- Insulates three live busbars and their branch connectors in a 208 V panel; 3,000 a year.
- Datum: the middle bar's front face at mid-height; X right, Y up, Z forward, in mm.
- Bars: 25 wide, 6 thick, at X 0 and ±45. Insulated floor at Z −18.2. End supports 406 apart.
- Connectors: 21 rows at 19.05 pitch, repeating left, centre, right. Centre ones measure 27 × 12. Outer ones are 12.5 wide, stand on their bar from X 34 to 53, then cross the middle bar with their underside at Z 9.
- Screw heads on the connectors reach Z 18.
- Breakers start at X ±13.5 with their bases at Z 12. Slots 2.2 wide between them reach Z 24.8 and X ±42.3.
- Neighbouring rows need 19 of air.

A single moulding spans all 21 rows, because a joint between two covers would open a path down to the bars. It is 404 mm long, to fit between the end supports, and has a 2 mm plate with a window for each connector, 0.8 mm wider than the connector.

A barrier 1.7 mm thick stands on both sides of every row. In the middle it rises to Z 27, 9 mm above the screw heads, which makes the way over it longer than 19 mm. From X 13.3 outward it drops to 24.5 mm to enter the slots between the breakers. Past X 42 it drops to 11.8 mm and stays under their bases.

Behind the plate, ribs 18 mm deep run between the bars and outside them, ending 0.2 mm off the floor. Notched saddles at Z 9 prop the outer connectors where they cross the middle bar and keep them from turning. The connectors in turn trap the cover, so it needs no screws.

Glass-filled, flame-retardant polyester suits this ribbed shape; ribs and barriers have draft.

CAD program (CadQuery, mm):

```python
"""Bus cover. One moulding over all the rows, so that no seam leads down to a bar. Each connector has a window, and a barrier on both sides; ribs stand between the bars behind."""

import cadquery as cq

SIDES = (-1, 1)
DRAFT = 1
ROOT_R = 0.6
FIT = 0.1
RUNNING_FIT = 0.2
PITCH, ROWS, PHASES = 19.05, 21, 3
INSULATOR_T = 0.8
BAR_W, BAR_T, BAR_PITCH = 25, 6, 45
BAR_STANDOFF = 13
CONNECTOR_W, CONNECTOR_T, CONNECTOR_H = 12.5, 3, 12
CENTRE_CONNECTOR_W = 12
CONNECTOR_PAD = 13.5
BASE_H = BAR_STANDOFF - INSULATOR_T
RELIEF_PITCH, RELIEF_W, RELIEF_L, RELIEF_DEPTH = 25, 8, 14, 0.6
BUS_COVER_T, BUS_COVER_L = 2, 404
BUS_RIB_T, BUS_BARRIER_H = 1.7, 27
BUS_WING_X, BUS_WING_H = 42, 24.5  # the barriers run on between the breakers; the way over them is 20 through air and 32 along the surface
BUS_WINDOW_X, BUS_WINDOW_L, BUS_WINDOW_PLAY = 42.5, 24, 0.8
LINE_END = 13.5


def creepage_reliefs(length):
    """Shallow steps in the plate's back, over the bars' facing edges, at both ends of a cover so long: the way round its ribs' ends is then 33."""
    points = [
        (bar * BAR_PITCH / 2 + edge * RELIEF_PITCH / 2, end * length / 2)
        for bar in SIDES for edge in SIDES for end in SIDES
    ]
    return cq.Workplane("XY").pushPoints(points).rect(RELIEF_W, 2 * RELIEF_L).extrude(RELIEF_DEPTH, both=True)


t, skirt = BUS_COVER_T, BAR_PITCH + BAR_W / 2 + ROOT_R + BUS_COVER_T / 2
width = 2 * (skirt + t)
repeats = [PHASES * PITCH * (i - (ROWS // PHASES - 1) / 2) for i in range(ROWS // PHASES)]

cover = cq.Workplane("XY").box(width, BUS_COVER_L, t, centered=(True, True, False))

ribs = (
    cq.Workplane("XY")
    .pushPoints([(side * x, 0) for side in SIDES for x in (BAR_PITCH / 2, skirt)])
    .rect(t, BUS_COVER_L)
    .extrude(RUNNING_FIT - BAR_T - BASE_H, taper=DRAFT / 2)
)
cover = (
    cover.union(ribs)
    .edges("|Y")
    .edges(cq.selectors.BoxSelector((-width / 2 + FIT, -1, -FIT), (width / 2 - FIT, 1, FIT)))
    .fillet(ROOT_R)
)

barriers = (
    cq.Workplane("XY", origin=(0, 0, t))
    .rarray(1, PITCH, 1, ROWS + 1)
    .rect(width, BUS_RIB_T)
    .extrude(BUS_BARRIER_H - t, taper=DRAFT / 2)
)
cover = (
    cover.union(barriers)
    .edges("|X")
    .edges(cq.selectors.BoxSelector((-1, -BUS_COVER_L / 2 + FIT, t - FIT), (1, BUS_COVER_L / 2 - FIT, t + FIT)))
    .fillet(ROOT_R)
)

for x, top in ((LINE_END - RUNNING_FIT, BUS_WING_H), (BUS_WING_X, CONNECTOR_H - RUNNING_FIT)):
    steps = (
        cq.Workplane("XY", origin=(0, 0, top))
        .pushPoints([(side * (x + skirt / 2), 0) for side in SIDES])
        .rect(skirt, BUS_COVER_L)
        .extrude(BUS_BARRIER_H, taper=-DRAFT)
    )
    cover = cover.cut(steps)

# saddles that prop the outer connectors and keep them from turning
outer = [(0, y + side * PITCH) for y in repeats for side in SIDES]
saddles = (
    cq.Workplane("XY", origin=(0, 0, t))
    .pushPoints(outer)
    .rect(t, PITCH - BUS_RIB_T / 2)  # the ends lie within the barriers
    .extrude(CONNECTOR_H - RUNNING_FIT - t, taper=DRAFT / 2)
)
seats = (
    cq.Workplane("XY", origin=(0, 0, CONNECTOR_H - CONNECTOR_T))
    .pushPoints(outer)
    .rect(2 * t, CONNECTOR_W + BUS_WINDOW_PLAY)
    .extrude(CONNECTOR_T, taper=-DRAFT)
)
cover = cover.union(saddles).cut(seats)

centre_windows = (
    cq.Workplane("XY")
    .pushPoints([(0, y) for y in repeats])
    .rect(2 * (CONNECTOR_PAD + ROOT_R), CENTRE_CONNECTOR_W + BUS_WINDOW_PLAY)
    .extrude(t)
    .edges("|Z")
    .fillet(ROOT_R)
)
outer_windows = (
    cq.Workplane("XY")
    .pushPoints([(side * BUS_WINDOW_X, y - side * PITCH) for y in repeats for side in SIDES])
    .rect(BUS_WINDOW_L, CONNECTOR_W + BUS_WINDOW_PLAY)
    .extrude(t)
    .edges("|Z")
    .fillet(ROOT_R)
)
cover = cover.cut(centre_windows).cut(outer_windows).cut(creepage_reliefs(BUS_COVER_L))

result = cover
```
